Lay out the shaft of an overhung pump at 3500 rpm. Zero is the shoulder behind the impeller; positive is towards the impeller.

- Impeller: 22 mm bore, 8 to 32, 6 × 6 × 20 key centred at 19; cap nut M12 × 1.25 from 32, 27 N m, tapped 19 deep.
- Sleeve: 28 mm bore, −47 to 0; its lip fills 0 to 8.
- Rubber deflector: 26 mm bore, −50 to −47.
- Lip seals for 32 mm: −61.5 to −54.5 and −201.5 to −194.5.
- Bearings: 35 mm bore at −88 to −67; 40 mm at −188 to −151.5, kept by a DIN 471 ring, 40 × 1.75.
- Coupling: 28.575 mm bore, up to 60 mm long, 1/4 in key; shaft end at −285.

Loads: 41 N m; 900 N radial at 36; 1,730 N towards the impeller. The shaft stays dry.

Because it stays dry, the shaft can be 42CrMo4, turned from bar with its seats ground between centres.

The diameters step down both ways from a 50 mm middle, whose shoulders stop the two bearings. Their seats are 0.01 mm over size for a press fit. The highest bending stress is where the 28 mm part ends at −50: 900 N × 86 mm gives 36 MPa. Torque adds 20 MPa of shear in the 22 mm part.

Axial load passes through the retaining ring. Its groove is 1.25 mm deep and sees 1,730 N / 152 mm² = 11 MPa. The nut clamps with about 27/(0.2 × 0.012) = 11 kN, which is 143 MPa in the 10 mm thread relief.

Cones 5 mm long lead the lip seals on, and one of them also backs the deflector. The drive end is 67 mm long with a 50 mm open keyway.

CAD program (OpenSCAD, mm):

```openscad
// Shaft.

$fn = 180;

KEYWAY_EDGE = 0.3;
HUB_BORE = 22;
KEY_W = 6;
KEY_L = 20;
KEY_X = 19;
KEY_SUNK = 3.5;
NUT_TAP = [12, 1.25, 19, 22];
SLEEVE_BORE = 28;
SLEEVE_BACK = -47;
SLEEVE_LIP = 0;
DEFLECTOR_T = 3;
INBOARD = [35, 80, 21];  // 6307: bore, outside, width
INBOARD_X = -88;
OUTBOARD = [40, 90, 36.5];  // 3308, double-row angular contact, for the thrust
OUTBOARD_X = -188;
LIP_SEAL = [32, 47, 7];
LIP_LEAD = 5;
SHAFT_END = -285;
DRIVE_D = 28.575;  // 1-1/8 in
DRIVE_L = 67;
DRIVE_KEY_W = 6.35;
DRIVE_KEY_DEPTH = 3.6;
DRIVE_KEY_L = 50;
SHAFT_BODY_D = 50;
THREAD_START = 31;
THREAD_END = 48;
RELIEF_W = 3;
RELIEF_D = 10;
CIRCLIP_GROOVE_D = 37.5;
CIRCLIP_GROOVE_W = 1.85;
K5 = 0.01;
SLIP = 0.03;
DEFLECTOR_X = SLEEVE_BACK - DEFLECTOR_T;
OUTBOARD_STOP = OUTBOARD_X + OUTBOARD[2];
INBOARD_END = INBOARD_X + INBOARD[2];
KEYWAY_LIP = sqrt(pow(DRIVE_D, 2) - pow(DRIVE_KEY_W, 2)) / 2;

// Each step: where it starts along X, and its diameter.
SHAFT_STEPS = [
    [SHAFT_END, DRIVE_D],
    [SHAFT_END + DRIVE_L, LIP_SEAL[0]],
    [OUTBOARD_X - 6, OUTBOARD[0] + K5],
    [OUTBOARD_STOP, SHAFT_BODY_D],
    [INBOARD_X, INBOARD[0] + K5],
    [INBOARD_END + 1, LIP_SEAL[0]],
    [DEFLECTOR_X, SLEEVE_BORE - SLIP],
    [SLEEVE_LIP, HUB_BORE - SLIP],
    [THREAD_START, NUT_TAP[0]],
    [THREAD_END, 0]
];

// The steps with their outer corners chamfered and a cone that leads each lip seal on, as [r, x].
function shaft_section() = [
    for (i = [0 : len(SHAFT_STEPS) - 2])
        let (
            x0 = SHAFT_STEPS[i][0],
            d = SHAFT_STEPS[i][1],
            x1 = SHAFT_STEPS[i + 1][0],
            after = SHAFT_STEPS[i + 1][1],
            before = i > 0 ? SHAFT_STEPS[i - 1][1] : 0,
            r = d / 2,
            edge = before > 0 && after > 0 ? 0.6 : 1.2
        )
        each d == LIP_SEAL[0]
            ? [[r, x0 + (d > before ? LIP_LEAD : 0)], [r, x1 - (d > after ? LIP_LEAD : 0)]]
            : concat(
                d > before ? [[r - edge, x0], [r, x0 + edge]] : [[r, x0]],
                d > after ? [[r, x1 - edge], [r - edge, x1]] : [[r, x1]]
            )
];

// Half section of a ring, as [r, x].
module ring_section(x0, x1, bore, outside) {
    translate([bore / 2, x0])
        square([(outside - bore) / 2, x1 - x0]);
}

// A slot along X, centred, standing on z = 0; flare widens it all round towards the top.
module slot(length, width, height, flare = 0) {
    hull()
        for (side = [-1, 1])
            translate([side * (length - width) / 2, 0, 0])
                cylinder(h = height, r1 = width / 2, r2 = width / 2 + flare);
}

module shaft() {
    difference() {
        rotate([0, 90, 0])
            rotate_extrude()
                difference() {
                    polygon(concat([[0, SHAFT_END]], shaft_section(), [[0, THREAD_END]]));
                    ring_section(OUTBOARD_X - CIRCLIP_GROOVE_W, OUTBOARD_X, CIRCLIP_GROOVE_D, SHAFT_BODY_D);
                    ring_section(THREAD_START, THREAD_START + RELIEF_W, RELIEF_D, HUB_BORE);
                }
        translate([KEY_X, 0, HUB_BORE / 2 - KEY_SUNK])
            slot(KEY_L, KEY_W, KEY_W);
        translate([SHAFT_END, 0, DRIVE_D / 2 - DRIVE_KEY_DEPTH])
            slot(2 * DRIVE_KEY_L, DRIVE_KEY_W, KEY_W);
        translate([SHAFT_END, 0, KEYWAY_LIP - KEYWAY_EDGE])
            slot(2 * DRIVE_KEY_L, DRIVE_KEY_W, DRIVE_KEY_DEPTH, flare = DRIVE_KEY_DEPTH);
    }
}

shaft();
```
